Three places in a moulded nylon gearbox need a firm seat for a steel pin: two hold the ends of a fixed 1.99 mm pin, and the third carries a greased 1.97 mm pivot, 1.8 mm long, that turns at 880 rpm. At stall a pin end pushes sideways with up to 270 N. The smallest nylon boss is 6.2 mm across with 2 mm of depth; with three to a product, 600,000 are needed a year.

One bush has to hold a still pin and also serve as a plain bearing, which suits brass: it runs well against hard steel and is quick to turn from bar at 600,000 a year.

The bore is reamed to 2.00 mm, a push fit for the fixed pin and 0.03 mm of running play for the pivot. The length is 1.8 mm, the whole length of the pivot. The outside is 4 mm, which spreads the load: clear of all chamfers, the pin bears on 1.45 mm of the bore and presses on the brass with 270 / (2 × 1.45) = 93 MPa, but the brass bears on 1.3 mm of the nylon and presses on it with only 270 / (4 × 1.3) = 52 MPa. It also leaves 1.1 mm of nylon round it in the smallest boss, or 1.05 mm at the crests of its knurl.

A knurl outside keeps the bush from turning or creeping out: a smooth one would have only a 0.03 mm press in the 3.97 mm seat, which would slacken as the nylon creeps. It is a diamond knurl, rolled to 4.1 mm over its crests, so that they bite about 0.07 mm into the seat. The outer edges have 0.2 mm chamfers to start it in its seat, and the bore has 0.1 mm ones for the pin. Both ends are alike, so it can be fed either way round.

The part in CadQuery (millimetres):

```python
"""Bush with a diamond knurl outside. The knurl's ridges are drawn with square flanks."""

import cadquery as cq

TOOTH_CHAMFER = 0.15
BORE_CHAMFER = 0.1
PIN_CHAMFER = 0.2
BUSH_BORE = 2
BUSH_D = 4
BUSH_H = 1.8
KNURL_D = 4.1  # over the crests
KNURL_W = 0.12
KNURL_COUNT = 20  # ridges each way
KNURL_ANGLE = 30


def turned(*points):
    """Round piece from the (diameter, z) corners of its half section."""
    return (
        cq.Workplane("XZ")
        .polyline([(d / 2, z) for d, z in points])
        .close()
        .revolve(360, (0, 0), (0, 1))
    )


def bore_corners(d, height):
    """A through bore with chamfered mouths, from the top down."""
    return [(d + 2 * BORE_CHAMFER, height), (d, height - BORE_CHAMFER), (d, BORE_CHAMFER), (d + 2 * BORE_CHAMFER, 0)]


def plain_outline(d, height, edge=TOOTH_CHAMFER):
    return [(d - 2 * edge, 0), (d, edge), (d, height - edge), (d - 2 * edge, height)]


d = BUSH_D

# A core with ridges that lean both ways, overlong; the outline then trims and bores them
middle = cq.Workplane("XY", origin=(0, 0, BUSH_H / 2))
bush = middle.cylinder(2 * BUSH_H, d / 2)
for lean in (-KNURL_ANGLE, KNURL_ANGLE):
    ridge = cq.Workplane("XY").box(1, KNURL_W, 2 * BUSH_H).rotate((0, 0, 0), (1, 0, 0), lean).val()
    ridges = middle.polarArray(d / 2, 90 / KNURL_COUNT, 360, KNURL_COUNT).eachpoint(
        lambda loc: ridge.moved(loc), True
    )
    bush = bush.union(ridges)

bush = bush.intersect(
    turned(*plain_outline(KNURL_D, BUSH_H, PIN_CHAMFER), *bore_corners(BUSH_BORE, BUSH_H))
)

result = bush
```
